Rear housing of a servo motor, IP67, 8,000 a year. Distances run back from the frame's end face; angles are seen from behind, anticlockwise from the right.

- Frame: 130 square, bore 122, 1.5 mm O-ring. Four M5 through screws at (36, 58) and its quarter turns.
- Motor's mounting bolts: four M8 on a 145 circle at the corners, heads 13 across, put in from behind past this housing.
- Brake: 106 across, 108 at its front plate in the cup's mouth, 102 pilot, back face at 31, up to 19.6 N m. Three M4 screws from behind on a 93 circle at 45, 165, 285°. Its leads leave at radius 36, 130°, on a 9 mm way.
- Bearing: 47 × 14, from 32 to 46, fitted from behind, floating, 250 N.
- Encoder: seat at 50, centred by a 47 spigot, 1.8 long, in the bearing's bore, three M3 on a 60 circle at 30, 150, 270°.
- Encoder cover: rim at 34.2, inside 102, four M4 on a 118 circle at the corners.
- Brake socket: on top, 70 above the axis, centre at 19, hole 17, four M3 with O-rings under their heads on an 18.3 square. Its leads must reach the encoder space.

So many seats on one hollow body call for a die casting in A380, with machining only where parts meet. Frame spigot, brake pilot and bearing bore all open to the front, so one chucking turns them true to each other.

The spigot is 121.9 across and 5 long, with the O-ring's groove in it. Behind it a cup with walls just under 4 mm surrounds the brake, with the same draft inside and out. The brake bolts to a 6 mm floor. The bearing's bore runs straight through the hub, so the outer ring can float.

A 101.6 step centres the encoder cover. On top, a box 44 wide at the rim carries the socket. A hollow cored from the rear takes the leads back to the encoder space, with about 2.5 mm of metal between it and the brake, so dust stays out.

CAD program (CadQuery, mm):

```python
"""Rear bracket. z = 0 is the frame's end face; z points to the rear and y up.

Names that end in _AT, and REAR_HUB_END, count from the motor's flange face, 142 in front of that.
"""

import math
import cadquery as cq

DRAFT = 1.5  # die castings, outside
STOCK = 0.5  # on machined faces of castings
CAST_R = 0.8  # inside corners of castings
LEAD_IN = 0.5
FRAME_SLIP = 0.1
PITCH = {3: 0.5, 4: 0.7, 5: 0.8, 8: 1.25}
TAP_DRILL = {3: 2.5, 4: 3.3, 5: 4.2, 8: 6.8}
CLEAR = {3: 3.4, 4: 4.5, 5: 5.5, 8: 9}
FLANGE = 130
BOLT_PCD = 145
SWING = 2 * FLANGE  # beyond every corner
BOLT_ANGLES = (45, 135, 225, 315)
REAR_OD = 47
SPIGOT_L = 5
ORING_GROOVE_D = 119.7
ORING_GROOVE_W = 2
ORING_GROOVE_FROM = 1.2
CORED_DRAFT = 2
FRAME_AT = 22
FRAME_L = 120
FRAME_BORE = 122
NOTCH_R = 8
TIE_X = 36
TIE_Y = 58
BRAKE_SEAT_AT = 173
BRAKE_PILOT_D = 102
MOUNT_PCD = 93
COIL_ID = 60
COIL_OD = 84
BRAKE_LEAD_ANGLE = 130
BRAKE_WAY_D = 9
MOUNT_ANGLES = (45, 165, 285)
REAR_AT = FRAME_AT + FRAME_L
REAR_FLANGE_T, CUP_D, CUP_ROOM_D, BRAKE_PILOT_L = 7, 118, 111, 1.5
RIM_AT, PLATEAU_AT, REAR_HUB_END, REAR_HUB_D = 176.2, 179, 192, 56
BOX_W, BOX_TOP, BOX_R, BOX_WALL, BOX_ROOF, BOX_HOLLOW = 44, 70, 4, 3.5, 6, 7.6
EAR_PCD, EAR_D, EAR_THREAD = 118, 10, 10
BASE_PCD, BASE_ANGLES, BASE_BOSS_D, BASE_THREAD = 60, (30, 150, 270), 8, 8
CAP_D = 108
CAP_WALL = 3
BASE_D = 72
BRAKE_SOCKET_AT = 161
BRAKE_SHELL = (25.4, 18.3, 15.9, 1.06, 14.3, 15.9)
SHELL_PLAY = 1.1


def polar(radius, angle):
    return radius * math.cos(math.radians(angle)), radius * math.sin(math.radians(angle))


def ring_of(pcd, angles):
    return [polar(pcd / 2, a) for a in angles]


def square_of(side):
    return [(x * side / 2, y * side / 2) for x, y in ((1, 1), (-1, 1), (-1, -1), (1, -1))]


def slope(angle):
    return math.tan(math.radians(angle))


def turn(point, angle):
    """The point, turned about the origin."""
    (x, y), (c, s) = point, polar(1, angle)
    return x * c - y * s, x * s + y * c


BOLTS = ring_of(BOLT_PCD, BOLT_ANGLES)
TIES = [(TIE_X, TIE_Y), (-TIE_Y, TIE_X), (-TIE_X, -TIE_Y), (TIE_Y, -TIE_X)]
EARS = ring_of(EAR_PCD, BOLT_ANGLES)
MOUNTS = ring_of(MOUNT_PCD, MOUNT_ANGLES)
BRAKE_LEADS = polar((COIL_ID + COIL_OD) / 4, BRAKE_LEAD_ANGLE)
BASE_SCREWS = ring_of(BASE_PCD, BASE_ANGLES)


def turned(corners):
    """The solid of revolution about z, from (diameter, z) corners."""
    return cq.Workplane("XZ").polyline([(d / 2, z) for d, z in corners]).close().revolve(360, (0, 0, 0), (0, 1, 0))


def smooth_wire(runs, z):
    """A closed wire at z. Each run is a straight to its first point, then tangent arcs to the others."""
    path = cq.Workplane("XY", origin=(0, 0, z)).moveTo(*runs[-1][-1])
    for straight_end, *arc_ends in runs:
        path = path.lineTo(*straight_end)
        for point in arc_ends:
            path = path.tangentArcPoint(point, relative=False)
    return path.close().val()


def drafted(outline, start, end, angle=DRAFT):
    """The outline at z = start, narrowing by the draft toward z = end. outline takes the inset of its sides."""
    inset = abs(end - start) * slope(angle)
    wires = [smooth_wire(outline(0), start), smooth_wire(outline(inset), end)]
    return cq.Workplane(obj=cq.Solid.makeLoft(wires, True))


def drill_depth(size, thread):
    return thread + 3 * PITCH[size]


def tapped_hole(size, thread):
    """A blind tapped hole that runs from z = 0 toward -z."""
    drill, depth = TAP_DRILL[size], drill_depth(size, thread)
    return turned([(0, 0), (size, 0), (size, -thread), (drill, -thread), (drill, -depth), (0, -depth - drill / 2 * slope(20))])


def pins(places, diameter, start, length):
    """Round pins that run from z = start toward +z."""
    return cq.Workplane("XY", origin=(0, 0, start)).pushPoints(places).circle(diameter / 2).extrude(length)


def housing_outline(inset):
    """The body's square, with a channel at each corner for the mounting bolts."""
    side = FLANGE / 2 - inset
    waist = BOLTS[0][0] - NOTCH_R - inset
    corner, notch = 2 - inset, NOTCH_R + inset
    quarter = [
        [(side, waist - corner), (side - corner, waist)],
        [(waist + notch, waist), (waist, waist + notch)],
        [(waist, side - corner), (waist - corner, side)],
    ]
    return [[turn(p, angle) for p in run] for angle in (0, 90, 180, 270) for run in quarter]


def spigot_corners(face, way):
    """A frame spigot with its O-ring groove, from its shoulder at z = face outward."""
    d, start = FRAME_BORE - FRAME_SLIP, ORING_GROOVE_FROM
    steps = [(d, 0), (d, start), (ORING_GROOVE_D, start), (ORING_GROOVE_D, start + ORING_GROOVE_W), (d, start + ORING_GROOVE_W), (d, SPIGOT_L - LEAD_IN), (d - 2 * LEAD_IN, SPIGOT_L)]
    return [(diameter, face + way * z) for diameter, z in steps]


RIM_Z, PLATEAU_Z, BRAKE_SEAT_Z, REAR_HUB_Z = (s - REAR_AT for s in (RIM_AT, PLATEAU_AT, BRAKE_SEAT_AT, REAR_HUB_END))
BOX_RAW_TOP = BOX_TOP + 1.5
CAP_BORE = CAP_D - 2 * CAP_WALL


def keyhole(inset):
    """A circle with a box on top for a receptacle, and four ears."""
    radius, ear = (CUP_D + 0.5) / 2 - inset, (EAR_D + 1) / 2 - inset
    half, top, corner = BOX_W / 2 + 1 - inset, BOX_RAW_TOP - inset, BOX_R - inset
    blend = 2 + inset
    reach = radius + blend  # from the axis to the centres of the blends

    box_x = half + blend
    box_y = math.sqrt(reach**2 - box_x**2)
    box_foot = (box_x * radius / reach, box_y * radius / reach)

    ear_at = EAR_PCD / 2
    spread = math.degrees(math.acos((reach**2 + ear_at**2 - (ear + blend) ** 2) / (2 * reach * ear_at)))
    x, y = polar(reach, spread)
    share = blend / (ear + blend)
    ear_foot = polar(radius, spread)
    ear_side = (x + (ear_at - x) * share, y - y * share)

    around = [(-half, box_y), (-box_foot[0], box_foot[1])]
    for angle in (135, 225, 315, 45):
        for px, py in ((ear_foot[0], -ear_foot[1]), (ear_side[0], -ear_side[1]), ear_side, ear_foot):
            around.append(turn((px, py), angle))
    around += [box_foot, (half, box_y)]
    return [
        [(half, top - corner), (half - corner, top)],
        [(corner - half, top), (-half, top - corner)],
        around,
    ]


def hub_outline(inset):
    """The hub's circle, with three bosses for the base's screws."""
    radius, boss, blend = REAR_HUB_D / 2 - inset, BASE_BOSS_D / 2 - inset, 1.5 + inset
    reach = radius + blend  # from the axis to the centres of the blends
    y = boss + blend
    x = math.sqrt(reach**2 - y**2)
    foot_x, foot_y = x * radius / reach, y * radius / reach
    runs = []
    for angle in BASE_ANGLES:
        runs.append([turn((BASE_PCD / 2, -boss), angle), turn((BASE_PCD / 2, boss), angle)])
        runs.append([
            turn((x, boss), angle),
            turn((foot_x, foot_y), angle),
            turn((foot_x, -foot_y), angle + 120),
            turn((x, -boss), angle + 120),
        ])
    return runs


def hollow_outline(inset):
    """The core that hollows the box behind its roof."""
    half = BOX_W / 2 - BOX_WALL - 1 - inset
    top = BOX_TOP - BOX_ROOF + STOCK - inset
    bottom = BOX_TOP - BOX_ROOF + STOCK - BOX_HOLLOW + inset
    corner = 3 - inset
    return [
        [(half, top - corner), (half - corner, top)],
        [(corner - half, top), (-half, top - corner)],
        [(-half, bottom + corner), (corner - half, bottom)],
        [(half - corner, bottom), (half, bottom + corner)],
    ]


def cast_rear_bracket():
    mouth, floor = -SPIGOT_L - STOCK, BRAKE_SEAT_Z - BRAKE_PILOT_L
    hub_foot = PLATEAU_Z + STOCK
    hub = (
        pins([(0, 0)], CAP_BORE + 2 * STOCK, RIM_Z + STOCK, PLATEAU_Z - RIM_Z)
        .union(drafted(hub_outline, hub_foot, REAR_HUB_Z + STOCK))
        .edges()
        .filter(lambda e: abs(e.Center().z - hub_foot) < 0.001 and e.Length() < 100)
        .fillet(CAST_R)
    )
    room_r = CUP_ROOM_D / 2
    room = (
        cq.Workplane(obj=cq.Solid.makeCone(room_r, room_r - (floor - mouth) * slope(DRAFT), floor - mouth, cq.Vector(0, 0, mouth)))
        .faces(">Z")
        .edges()
        .fillet(1.5)
    )
    hollow = drafted(hollow_outline, RIM_Z + STOCK, REAR_FLANGE_T - 1.5, CORED_DRAFT).faces("<Z").edges().fillet(CAST_R)
    return (
        drafted(housing_outline, -STOCK, REAR_FLANGE_T)
        .union(drafted(keyhole, -STOCK, RIM_Z + STOCK))
        .union(pins([(0, 0)], FRAME_BORE + 3 * STOCK, mouth, SPIGOT_L))
        .union(hub)
        .cut(room)
        .cut(hollow)
    )


REAR_BACK = [(SWING, RIM_Z), (CAP_BORE - 0.4, RIM_Z), (CAP_BORE - 0.4, PLATEAU_Z - LEAD_IN), (CAP_BORE - 0.4 - 2 * LEAD_IN, PLATEAU_Z),
             (BASE_D - 2, PLATEAU_Z), (BASE_D - 2, REAR_HUB_Z)]
REAR_SEAT = [(BRAKE_PILOT_D + 2 * LEAD_IN, BRAKE_SEAT_Z - BRAKE_PILOT_L), (BRAKE_PILOT_D, BRAKE_SEAT_Z - BRAKE_PILOT_L + LEAD_IN), (BRAKE_PILOT_D, BRAKE_SEAT_Z),
             (REAR_OD, BRAKE_SEAT_Z), (REAR_OD, REAR_HUB_Z - LEAD_IN), (REAR_OD + 2 * LEAD_IN, REAR_HUB_Z)]

bracket = cast_rear_bracket().intersect(
    turned([(SWING, 0)] + spigot_corners(0, -1) + [(REAR_SEAT[0][0], -SPIGOT_L)] + REAR_SEAT + REAR_BACK[::-1])
)
bracket = (
    bracket.cut(cq.Workplane("XY", origin=(0, BOX_TOP, 0)).box(FLANGE, BOX_R, 2 * REAR_HUB_Z, centered=(True, False, True)))
    .cut(pins(TIES, CLEAR[5], 0, REAR_FLANGE_T))
    .cut(pins(MOUNTS, CLEAR[4], BRAKE_SEAT_Z, PLATEAU_Z - BRAKE_SEAT_Z))
    .cut(pins([BRAKE_LEADS], BRAKE_WAY_D, BRAKE_SEAT_Z, REAR_HUB_Z))  # the brake's back shuts it against dust
)
for x, y in EARS:
    bracket = bracket.cut(tapped_hole(4, EAR_THREAD).translate((x, y, RIM_Z)))
for x, y in BASE_SCREWS:
    bracket = bracket.cut(tapped_hole(3, BASE_THREAD).translate((x, y, REAR_HUB_Z)))

box_top = cq.Workplane("XZ", origin=(0, BOX_TOP, BRAKE_SOCKET_AT - REAR_AT))
bracket = bracket.cut(box_top.circle((BRAKE_SHELL[5] + SHELL_PLAY) / 2).extrude(BOX_ROOF + 2))
bracket = bracket.cut(box_top.pushPoints(square_of(BRAKE_SHELL[1])).circle(3 / 2).extrude(BOX_ROOF + 2))  # M3

result = bracket
```
